A 10 kg bench instrument stands on one of these feet at each rear corner, 6,000 a year in all, on benches where water and 70% ethanol are spilled. In mm from the centre plane, forward of the rear face and up from the bench, the tub's floor must be held 11 high, and its corner has a notch with an inner wall 139 out, a front wall 95 forward and a roof 20 high, which the foot should fill flush with the tub's side, 147 out at that height. The rear face leans in by 2 down there, which leaves the notch 93 long. The foot is glued to the tub. The foot must not slide, and takes the full 98 N when the machine is set down on one corner.

Grip on a wet bench and contact with ethanol point to rubber, and EPDM withstands both water and ethanol. It is hard to glue, so the bond to the tub needs an adhesive made for EPDM, or a primer. The foot is moulded, 93 mm long.

Its section is an L. The base is 11 mm high and carries the tub's floor; an upstand on the outer side rises to 19.8 mm and fills the notch with 0.2 mm to spare below the roof. The shape is symmetrical about the middle of its length, so the same foot, turned half round, fits the opposite corner and one mould cavity shape is enough.

Four pockets of 14 × 17 mm, 6 mm deep, open toward the tub. They leave a 5 mm sole and 5 mm webs between them, which saves rubber and keeps the thick base from curing slowly. Beside the pockets about 1,500 mm² of rubber bears on the tub's floor: 98 N / 1,500 mm² = 0.07 MPa, a light load for rubber.

CAD program (CadQuery, mm):

```python
"""Rear foot.

The origin is on the bench, 130 out from the centre plane and 48 forward
of the rear face, in the middle of the foot's length; +X points outward.
"""

import cadquery as cq

FLOOR = 11

# The stepped section, with its two bottom corners rounded
body = (
    cq.Workplane("XZ")
    .polyline([(-16, 0), (14, 0), (17, 19.8), (9.2, 19.8), (9.2, FLOOR), (-17, FLOOR)])
    .close()
    .extrude(46.5, both=True)
    .edges("|Y")
    .edges("<Z")
    .fillet(2)
)

# The drafted outer shape, narrowing towards the bottom
envelope = (
    cq.Workplane("XY", origin=(0, 0, 20))
    .placeSketch(cq.Sketch().rect(35, 93).vertices().fillet(5))
    .extrude(-20, taper=3)
)
body = body.intersect(envelope)

# Drafted pockets in the top of the base
pocket = (
    cq.Workplane("XY", origin=(-4, 0, FLOOR))
    .placeSketch(cq.Sketch().rect(14, 17).vertices().fillet(2))
    .extrude(5 - FLOOR, taper=2)
)
for y in (-33, -11, 11, 33):
    body = body.cut(pocket.translate((0, y, 0)))

result = body
```
